This is the floor of the electronics bay on a sweeper's roof, and the foot of its sensor mast.

Datum: the mast's axis; x to the rear, y sideways, in mm.

- It is welded onto two 30 mm wide tubes at y ±110, from x −547 to 273.
- Mast: four M6 screws at ±44, ±44, put in from above; 54 Nm when the machine rocks.
- Eight pillars stand on it, each held by an M5 screw from below: x −445, y ±180; x −232, −37 and 158, y ±190.
- Units on M4 screws from above: x −420, −204, −160, −94, 90 and 206 at y 0; 85 and 211 at y 85; 110 and 186 at y −80.
- Cables pass at x −470 through a grommet for a 100 x 30 slot, its long side across.
- The roof opening above is 792 x 494 with 133 corners, centred at x −117.
- 200 a year.

One flat sheet can carry all of this, so I use 4 mm mild steel, laser-cut and then drilled and tapped in a jig. It takes the outline of the roof opening.

Four millimetres hold nearly six turns of an M4 thread, enough for the units. M6 would get only four, so the mast's holes are 8.7 mm, for pressed-in nuts. The pillars' screws pass through 5.5 mm holes.

The mast's 54 Nm puts 614 N on a pair of screws, 51 mm inside the nearest tube. Over a strip 140 mm wide that is 614 × 51 / 373 = 84 MPa. The sheet therefore stays whole round the mast.

Elsewhere, eleven rounded windows take out about 3.6 of 11.8 kg, high up on the machine where weight hurts most. They keep clear of the two tubes, so that the welds have their full length.

CAD program (CadQuery, mm):

```python
"""Head plate. Here x counts from a point 242 ahead of the mast's axis, and z from the sheet's underside."""

import cadquery as cq

SIDES = (-1, 1)  # left, right
CLEAR = {3: 3.4, 4: 4.5, 5: 5.5, 6: 6.6, 8: 9, 10: 11}  # ISO 273 medium
HEAD_X = 125
HEAD = (796, 498, 135)
BAND_PILLARS = [(x, s * y) for x, y in ((-203, 180), (10, 190), (205, 190), (400, 190)) for s in SIDES]
MAST_X = 242
MAST_FOOT = 44
SHEET, CLINCH_HOLE = 4, 8.7  # the frame's sheets are tapped M4, and have clinch nuts for M6
HEAD_UNITS = {
    "Computer": ((200, 160, 60), [(-70, 0)]),
    "Inertial unit": ((50, 50, 24), [(115, 0)]),
    "Router": ((100, 75, 28), [(390, 0)]),
    "Converter 12 V": ((110, 70, 32), [(390, 85)]),
    "Fuse block 12 V": ((60, 40, 30), [(390, -80)]),
}
HEAD_WAY = (-228, 100, 30)


def corners(a, b, x=0, y=0):
    return [(x + i * a, y + j * b) for i in SIDES for j in SIDES]


def block(x0, x1, y0, y1, r):
    return (
        cq.Workplane("XY")
        .moveTo((x0 + x1) / 2, (y0 + y1) / 2)
        .rect(abs(x1 - x0), abs(y1 - y0))
        .extrude(SHEET)
        .edges("|Z")
        .fillet(r)
    )


def unit_ears(units):
    return [(a + s * (size[0] / 2 + 8), b) for size, places in units.values() for a, b in places for s in SIDES]


length, width, corner = HEAD
part = block(HEAD_X - length / 2 + 2, HEAD_X + length / 2 - 2, -width / 2 + 2, width / 2 - 2, corner - 2)
for s in SIDES:
    for x0, x1 in ((-170, -20), (40, 190), (220, 370)):
        part = part.cut(block(x0, x1, s * 135, s * 220, 25))
    part = part.cut(block(40, 170, s * 38, s * 88, 20))
    part = part.cut(block(425, 480, s * 135, s * 175, 18))
part = part.cut(block(-160, 20, -72, 72, 25))

result = (
    part.pushPoints([(HEAD_WAY[0], 0)])
    .slot2D(HEAD_WAY[1], HEAD_WAY[2], 90)
    .cutBlind(SHEET)
    .pushPoints(corners(MAST_FOOT, MAST_FOOT, MAST_X))
    .circle(CLINCH_HOLE / 2)
    .cutBlind(SHEET)
    .pushPoints(BAND_PILLARS)
    .circle(CLEAR[5] / 2)
    .cutBlind(SHEET)
    .pushPoints(unit_ears(HEAD_UNITS))
    .circle(4 / 2)
    .cutBlind(SHEET)
)
```
